Two of these upright plates, 36 mm apart, form the fork that joins a concrete screed's arm, lift actuator and top link to the chassis. Take the arm's pivot as datum, with the arm pointing forward. A 36 mm pivot tube passes through there; two 5 mm brackets on the lower beam, 90 mm to either side of the fork's middle, hold its ends. The actuator's pin, held by an M10 bolt, lies 60 mm forward and 320 mm up; the top link's M12 bolt 70 mm forward and 423 mm up. Two chassis beams have their front faces 110 mm behind the pivot, one from 35 to 5 mm below it, the other from 610 to 640 mm above.

The actuator pulls with up to 7.8 kN and swings from 2 degrees above to 27 degrees below level. Its gear case, 80 mm wide, starts 35 mm from the pin and hangs 112 mm below the rod's axis. A crane sling must also find a hold above the top link, for 240 kg of a 330 kg machine: it balances on its axle, 370 mm behind the pivot, and the rear sling holds it 1,492 mm behind the pivot. 200 machines a year make 400 plates.

The brackets take the arm's sideways forces and its yaw. The forces left to the plate lie in its own plane, so a flat laser-cut plate will do. It is 3 mm S355 and 675 mm high, with a straight rear edge that is welded to both beams. At the actuator's bolt each plate takes 3.9 kN, and 3,900 / (10 x 3) = 130 MPa of bearing pressure is well within the steel.

The front edge can't run straight from the pivot to the actuator's pin. The gear case is wider than the fork and swings back into that space, so the plate narrows there to 75 mm.

The sling gets a 30 mm eye, 65 mm above the top link's bolt. Each plate bears 240 x 9.81 / 2 = 1,180 N there, which is little for the 18 mm of steel left beside the eye. The sling must hang on a shackle in each plate: the 3 mm edges would cut a textile sling threaded straight through. A slotted window of 110 x 66 mm opens the broad upper part. The bolt holes are drilled through both plates in line after welding, so that the pins sit square. The pivot hole has 0.4 mm of play for the tube.

The part in FreeCAD (millimetres):

```python
"""Cheek. One of the two plates that carry the arm, the lift actuator and the top link; about the arm's pivot.

The plate lies flat here: x is forward and y is up. The points below are measured from the floor under the machine's axle.
"""

import FreeCAD as App
import Part
from FreeCAD import Vector
from math import sin, tan

SLIP = 0.4  # play of a tube in a cut hole, before welding
FORK_T = 3
PIN_HOLE = 10.2
PIVOT_TUBE_D = 36
TUBE = 30
FRONT_X = 245
UPPER_Z = 895
BELLY_Z = 235
FRONT_FACE = FRONT_X + TUBE / 2
SLING_D = 30
FRONT_SLING = (425, 758)
ARM_ROOT = (370, 270)
LIFT_BASE = (430, 590)
LINK_ROOT = (440, 693)
BALL_HOLE = 12.2


def less(point, datum):
    return (point[0] - datum[0], point[1] - datum[1], *point[2:])


def outline(corners, datum=(0, 0)):
    """A face through corners (u, v) or (u, v, radius), measured from datum."""
    spots = [Vector(*less(c, datum)[:2], 0) for c in corners]
    runs = []
    for k, spot in enumerate(spots):
        radius = corners[k][2] if len(corners[k]) > 2 else 0
        back, on = (spots[k - 1] - spot).normalize(), (spots[(k + 1) % len(spots)] - spot).normalize()
        half = back.getAngle(on) / 2
        middle = spot + (back + on).normalize() * (radius * (1 / sin(half) - 1))
        runs.append((spot + back * (radius / tan(half)), middle, spot + on * (radius / tan(half)), radius))
    edges = []
    for k, (start, middle, end, radius) in enumerate(runs):
        if (runs[k - 1][2] - start).Length > 1e-6:
            edges.append(Part.LineSegment(runs[k - 1][2], start).toShape())
        if radius:
            edges.append(Part.Arc(start, middle, end).toShape())
    return Part.Face(Part.Wire(edges))


def slot(x, y, length, width):
    """A face of an upright slot about (x, y), length over all."""
    r = width / 2
    h = length / 2 - r
    return Part.Face(Part.Wire([
        Part.LineSegment(Vector(x + r, y - h, 0), Vector(x + r, y + h, 0)).toShape(),
        Part.Arc(Vector(x + r, y + h, 0), Vector(x, y + h + r, 0), Vector(x - r, y + h, 0)).toShape(),
        Part.LineSegment(Vector(x - r, y + h, 0), Vector(x - r, y - h, 0)).toShape(),
        Part.Arc(Vector(x - r, y - h, 0), Vector(x, y - h - r, 0), Vector(x + r, y - h, 0)).toShape(),
    ]))


top = UPPER_Z + TUBE / 2
down = Vector(0, 0, -FORK_T / 2)
face = outline([(FRONT_FACE, BELLY_Z), (ARM_ROOT[0] + 36, BELLY_Z, 34), (ARM_ROOT[0] + 36, 292, 30), (335, 390, 60), (335, 520, 40), (LIFT_BASE[0] + 20, LIFT_BASE[1] - 12, 20),
                (LINK_ROOT[0] + 20, FRONT_SLING[1] + 34, 32), (315, 800, 50), (290, top, 8), (FRONT_FACE, top)], ARM_ROOT)
plate = face.translated(down).extrude(Vector(0, 0, FORK_T))

for point, d in ((ARM_ROOT, PIVOT_TUBE_D + SLIP), (LIFT_BASE, PIN_HOLE), (LINK_ROOT, BALL_HOLE), (FRONT_SLING, SLING_D)):
    plate = plate.cut(Part.makeCylinder(d / 2, FORK_T, Vector(*less(point, ARM_ROOT), 0) + down))
plate = plate.cut(slot(*less((335, 650), ARM_ROOT), 110, 66).translated(down).extrude(Vector(0, 0, FORK_T)))

result = plate
Part.show(result)
```
